- Fixed body of a direct-drive rotary axis. It stands on a moving table and joins the motor's stator to the bearing.
- Datum: table top, on the axis of rotation; sizes in mm.
- Stator: 160 across, from 20 to 60 up, bonded in; 36 N m peak. It gives off heat.
- Bearing: 165 outside, lower face at 76; its outer ring takes ten M5 screws on a 148 circle.
- The turning shaft is 110 across between motor and bearing.
- Two encoder heads stand opposite each other at radius 108, on a face 81 up. Each takes two M3 screws, 24 apart and 1 nearer the axis than its middle.
- One 7 mm motor lead in a grommet and three 6 mm tubes enter near the table.
- Guard feet leave a 269 circle free.
- The table accelerates at 15 m/s² with 1,320 N available.
- One per machine, 12 a year.

Stator and bearing must share one axis, so both seats are turned in one body. Aluminium 6061 also leads the motor's heat into the table. The housing weighs about 5.4 kg; steel would add 10 kg, or 155 N of thrust at 15 m/s².

The stator slides in from below and stops against a 2 mm ledge at 60 mm. Its bond is 0.1 mm on the diameter. At 36 N m the shear over 160 × 40 mm is about 0.02 MPa.

A 12 mm web above the motor carries the bearing and its ten threads. Its 130 mm bore clears the shaft by 10 mm all round. A shallow 165.02 mm recess centres the bearing.

The 228 mm body leaves a top land for the encoder heads. A 262 × 20 mm flange fits inside the guard feet and takes six sunk M6 screws and two dowels. Two 13.5 mm holes through it admit the lead and the tubes. The housing is turned from thick tube, drilled and left bare.

CAD program (CadQuery, mm):

```python
"""Theta housing."""

import math
import cadquery as cq

UP = (0, 0, 1)


def polar(radius, angle, z=0):
    return (radius * math.cos(math.radians(angle)), radius * math.sin(math.radians(angle)), z)


DOWEL_D, DOWEL_FIT = 6, 0.02  # tight in one piece, free in the other
HOUSING_FLANGE, HOUSING_D, HOUSING_TOP = (262, 20), 228, 81
BEARING_D = 165
BEARING_Z = 76
STATOR_D = 160
MOTOR_Z = (20, 60)
FIT = 0.02  # added to the bearing's recess, on the diameter
GLUE = 0.1  # bond line, on the diameter
SCREW_CIRCLE_D = 246
OUTER_RING_CIRCLE_D = 148
ENCODER_RING = (200, 180, 8)
PORT_D = 13.5
PORT_Z = 10
PORT_ANGLES = (105, -76)
THETA_HEAD_ANGLES = (135, -45)  # opposite, so that their mean is free of the ring's run-out
THETA_HEAD_X = ENCODER_RING[0] / 2 + 8

HOUSING_OUTSIDE = [(HOUSING_FLANGE[0] / 2 - 1, 0), (HOUSING_FLANGE[0] / 2, 1), (HOUSING_FLANGE[0] / 2, HOUSING_FLANGE[1] - 1), (HOUSING_FLANGE[0] / 2 - 1, HOUSING_FLANGE[1]),
                   (HOUSING_D / 2, HOUSING_FLANGE[1]), (HOUSING_D / 2, HOUSING_TOP - 1), (HOUSING_D / 2 - 1, HOUSING_TOP)]
HOUSING_INSIDE = [(BEARING_D / 2 + 1, HOUSING_TOP), (BEARING_D / 2 + FIT / 2, HOUSING_TOP - 1), (BEARING_D / 2 + FIT / 2, BEARING_Z), (65, BEARING_Z), (65, MOTOR_Z[1] + 4),
                  (STATOR_D / 2 - 2, MOTOR_Z[1] + 4), (STATOR_D / 2 - 2, MOTOR_Z[1]), ((STATOR_D + GLUE) / 2, MOTOR_Z[1]), ((STATOR_D + GLUE) / 2, 1), (STATOR_D / 2 + 1, 0)]

housing = cq.Workplane("XZ").polyline(HOUSING_OUTSIDE + HOUSING_INSIDE).close().revolve(360, (0, 0, 0), (0, 1, 0))

# M6 screws and dowels in the flange
flange_top = cq.Workplane("XY", origin=(0, 0, HOUSING_FLANGE[1]))
housing = housing.copyWorkplane(flange_top).polarArray(SCREW_CIRCLE_D / 2, 0, 360, 6).cboreHole(6.6, 11, 7)
housing = housing.copyWorkplane(flange_top).polarArray(SCREW_CIRCLE_D / 2, 30, 360, 2).hole(DOWEL_D + DOWEL_FIT)

# M5 threads for the bearing's outer ring
bearing_seat = cq.Workplane("XY", origin=(0, 0, BEARING_Z))
housing = housing.copyWorkplane(bearing_seat).polarArray(OUTER_RING_CIRCLE_D / 2, 0, 360, 10).hole(5, BEARING_Z - MOTOR_Z[1] - 4)

# Blind M3 threads for the encoder heads, drilled three pitches deeper
for angle in THETA_HEAD_ANGLES:
    head = cq.Workplane(cq.Plane((0, 0, HOUSING_TOP), polar(1, angle), UP))
    housing = housing.copyWorkplane(head).pushPoints([(THETA_HEAD_X - 1, -12), (THETA_HEAD_X - 1, 12)]).cboreHole(2.5, 3, 8, depth=10)

# Cable ports
for angle in PORT_ANGLES:
    start = STATOR_D / 2 - 2
    port = (
        cq.Workplane(cq.Plane(polar(start, angle, PORT_Z), UP, polar(1, angle)))
        .circle(PORT_D / 2)
        .extrude(HOUSING_FLANGE[0] / 2 + 1 - start)
    )
    housing = housing.cut(port)

result = housing
```
